Warm air leaves the end of a heat sink and has to go down through the floor of the robot, and a capacitor board at 390 V needs a seat above the same spot. Measure from the sink's end face, its centre line and the base plate. The sink is 120 mm wide and 45 mm high, with M3 threads in its top 5 mm inboard of the end and 40 mm to each side; another board starts 12 mm inboard. Ten floor slots lie from 2 to 34 mm beyond the end, over a width of 107 mm. The capacitor board, about 0.3 kg, lies at 53 mm; its screws are 24 mm beyond the end at 31.5 mm to each side, and 4 mm beyond at 26 mm to each side. Plastic that carries live parts must be V-0. One per robot, 200 a year.

One piece does both jobs. It is a box 38 mm long and as wide as the sink, open toward the fins and toward the floor. Inside, 36 × 116 mm cover all ten slots. The far upper corner is rounded with a 30 mm radius, which turns the air downward instead of stopping it against a flat wall. Walls are 2 mm.

Four pillars of 8 mm grow out of the roof up to 53 mm and take M3 inserts for the capacitor board. They are rooted in the roof and end flush with its inside, so they stay out of the air's way.

A lip 3 mm thick lies 10 mm onto the sink, 2 mm short of the next board, and takes two screws. The live board rules out ordinary nylon, so the hood is printed from V-0 PC-ABS filament, with support under the overhangs.

The part in build123d (millimetres):

```python
"""Exhaust hood. Turns the warm air down through the floor, and carries the capacitor (link) board."""

from build123d import *

FOOT = (Align.CENTER, Align.CENTER, Align.MIN)
HEAD = (Align.CENTER, Align.CENTER, Align.MAX)
SIDES = (1, -1)  # left, right
UP = (0, 0, 1)
LEFT = (1, 0, 0)


def both(*points):
    """Each point with its mirror image in x."""
    return [(side * x, *rest) for x, *rest in points for side in SIDES]


CLEAR = {2.5: 2.9, 3: 3.4, 4: 4.5}
SINK_L = 170
SINK_W = 120
SINK_H = 45
SINK_X = -7
SINK_Y = -162
DUCT_SCREWS = both((SINK_L / 2 - 5, 40), (SINK_L / 2 - 5, -40))
INVERTER_LIFT = 8
LINK_AT = (-116, SINK_Y)
LINK_HOLES = [(x, k * y) for x, y in ((0, 31.5), (20, 26)) for k in SIDES]
DUCT_WALL = 2
HOOD_L = 38


def moved(points, x, y):
    return [(x + u, y + v) for u, v in points]


def facing(point, way, x_dir=None):
    """The place at point whose z runs along way."""
    return Location(Plane(point, x_dir=x_dir, z_dir=way))


def blind(d, depth):
    Cylinder(d / 2, depth, align=HEAD, mode=Mode.SUBTRACT)


def on(z, points, way=UP):
    """Places at these x, y and height z that face this way."""
    return [facing((x, y, z), way, LEFT) for x, y in points]


def sink_flange(side):
    """The lip by which the hood is screwed on the sink's end; x = 0 is that end."""
    with BuildPart() as lip:
        with Locations((-side * 4, 0, SINK_H)):
            Box(12, SINK_W, 3, align=FOOT)
        with Locations(on(SINK_H + 3, [(x - side * SINK_L / 2, y) for x, y in DUCT_SCREWS if x * side > 0])):
            blind(CLEAR[3], 3)
    return lip.part


pillars = on(SINK_H + INVERTER_LIFT, moved(LINK_HOLES, LINK_AT[0] - SINK_X + SINK_L / 2, 0))
with BuildPart() as hood:
    with Locations(pillars):
        Cylinder(4, 2 * INVERTER_LIFT, align=HEAD)
    for inset, mode in ((0, Mode.ADD), (DUCT_WALL, Mode.SUBTRACT)):
        with BuildSketch(Plane.XZ) as side:
            Rectangle(HOOD_L - inset, SINK_H + DUCT_WALL - inset, align=(Align.MAX, Align.MIN))
            fillet(side.vertices().group_by(Axis.Y)[-1].sort_by(Axis.X)[0], 30 - inset)
        extrude(amount=SINK_W / 2 - inset, both=True, mode=mode)
    add(sink_flange(-1))
    with Locations(pillars):
        blind(4, 6.5)  # for M3 inserts

result = hood.part
```
